Behind the rear bearings of a spindle, a 38 mm locknut turns at 24,000 rpm next to loose phase leads, and grease can escape from the 52 mm bearing bore. A stationary cover is needed between them. From the bearing seat's rear face, the nut reaches 8 mm back and the shaft's end 10 mm; the rear cap's inner wall is at 20 mm. The seat offers three tapped M3 holes on a 59 mm circle. The leads come out of it through a hole centred 39 mm from the axis, whose countersunk mouth is 11 mm wide. The cover carries no load, and 2,000 are needed a year.

This is a cup with a rim. With no load on it and no water near it, bare 6061 turned from bar is enough, and 2,000 a year does not pay for a drawing tool.

The cup is 42 mm inside, 2 mm clear of the locknut all round, and 12 mm deep, 2 mm clear of the shaft's end. Its wall and floor are 2 mm thick. At 14 mm overall it leaves 6 mm to the rear cap's wall for leads to cross.

The rim is 66 mm across and 3 mm thick. It covers the bearing bore and stops short of the leads' hole, whose mouth starts 33.5 mm from the axis. Three 3.4 mm holes take M3 screws, whose heads sit clear of the cup's wall. The cup's outer edge is chamfered 1 mm, since the leads may rest against it.

CAD program (FreeCAD, mm):

```python
"""Bearing cover. Keeps the grease in and the leads off the turning locknut."""

import FreeCAD as App
import Part
from FreeCAD import Vector

EDGE, LEAD_IN = 0.5, 1  # chamfers
SEAM = 0.2  # the smallest chamfer
CLEARANCE = {3: 3.4, 5: 5.5}
SMALL_SCREW = 3
COVER_D, COVER_T, COVER_CUP_D, COVER_L, COVER_WALL, COVER_CIRCLE, COVER_SCREWS = 66, 3, 46, 14, 2, 59, 3


def half_section(*corners):
    """The face of a turned piece. A corner is (diameter, z) or (diameter, z, chamfer)."""
    points = []
    for i, (d, z, *size) in enumerate(corners):
        corner = Vector(d / 2, 0, z)
        if size:
            for neighbour in (corners[i - 1], corners[(i + 1) % len(corners)]):
                along = Vector(neighbour[0] / 2, 0, neighbour[1]) - corner
                points.append(corner + along.normalize() * size[0])
        else:
            points.append(corner)
    return Part.Face(Part.makePolygon(points + points[:1]))


bore, floor = COVER_CUP_D - 2 * COVER_WALL, COVER_L - COVER_WALL
section = half_section((bore, 0, EDGE), (COVER_D, 0, SEAM), (COVER_D, COVER_T, EDGE), (COVER_CUP_D, COVER_T),
                       (COVER_CUP_D, COVER_L, LEAD_IN), (0, COVER_L), (0, floor), (bore, floor))
cover = section.revolve(Vector(0, 0, 0), Vector(0, 0, 1), 360)

hole = Part.makeCylinder(CLEARANCE[SMALL_SCREW] / 2, COVER_T + 2, Vector(COVER_CIRCLE / 2, 0, -1))
for i in range(COVER_SCREWS):
    cover = cover.cut(hole.rotated(Vector(0, 0, 0), Vector(0, 0, 1), i * 360 / COVER_SCREWS))

result = cover
Part.show(result)
```
